An X-ray detector slides in and out of a vacuum chamber. This fixed plate joins the chamber's port to the detector's bellows and holds its two guide rods. The datum is the detector's axis and the port face; the rods lie below.

- Port side: Ø72 flange with a 36 × 2.5 O-ring. Four M6 screws on Ø58, at 45°, reach 15 into the plate.
- A Ø19 tube moves through the middle, in vacuum.
- Far side: a bellows of thin stainless diaphragms, Ø42 outside and Ø26 inside, edge-welded on.
- Rods at ±17 across and 58 below the axis, M12 × 1 with threads ending 14.5 deep, and Ø16 shoulders that seat on the plate.
- The sliding head weighs about 6 kg, its centre up to 200 from the plate, on a 34° slope.
- 60 a year.

The rods carry the head as cantilevers: 6 × 9.81 × cos 34° × 0.2 m is 9.8 N·m on the pair. They need deep threads and a stiff, flat seat, so the plate is 22 thick. The M12 threads go 18 deep and stop 4 short of the port face. The M6 holes come from the other side, 16 deep, outside the O-ring.

Welding thin diaphragms to a thick plate would burn them before the plate melts. A groove from Ø28 to Ø38, 2 deep, leaves a lip 1 thick round the Ø26 bore, which heats along with the bellows. 304L suits the weld and the vacuum.

The outline follows the load: a Ø92 disc round the port screws, and a 66 × 32 rounded bar round the rods, joined by straight flanks. I mill it from plate and tap it from both sides.

CAD program (OpenSCAD, mm):

```openscad
// X-ray slide plate.

$fn = 192;

eps = 0.01;

xray_plate_t = 22;
xray_rods = [[-17, -58], [17, -58]];
xray_plate_screws = [for (k = [0:3]) 58 / 2 * [cos(45 + 90 * k), sin(45 + 90 * k)]];
bellows_d = 42;
bellows_bore = 26;
weld_lip = 2;
xray_rod_d = 12;

module outline() {
    circle(r = 46);
    hull()
        for (p = xray_rods)
            translate(p) circle(d = 32);
    polygon([[-45, -9.5], [-32.6, -61.5], [32.6, -61.5], [45, -9.5]]);
}

module xray_slide_plate() {
    difference() {
        linear_extrude(xray_plate_t) outline();

        translate([0, 0, -eps])
            cylinder(d = bellows_bore, h = xray_plate_t + 2 * eps);

        // leaves a thin lip for the bellows' edge weld
        translate([0, 0, xray_plate_t - weld_lip])
            linear_extrude(weld_lip + eps)
                difference() {
                    circle(d = bellows_d - 4);
                    circle(d = bellows_bore + 2);
                }

        for (p = xray_plate_screws)
            translate([p.x, p.y, -eps])
                cylinder(d = 6, h = 16 + eps);

        for (p = xray_rods)
            translate([p.x, p.y, 4])
                cylinder(d = xray_rod_d, h = xray_plate_t - 4 + eps);
    }
}

xray_slide_plate();
```
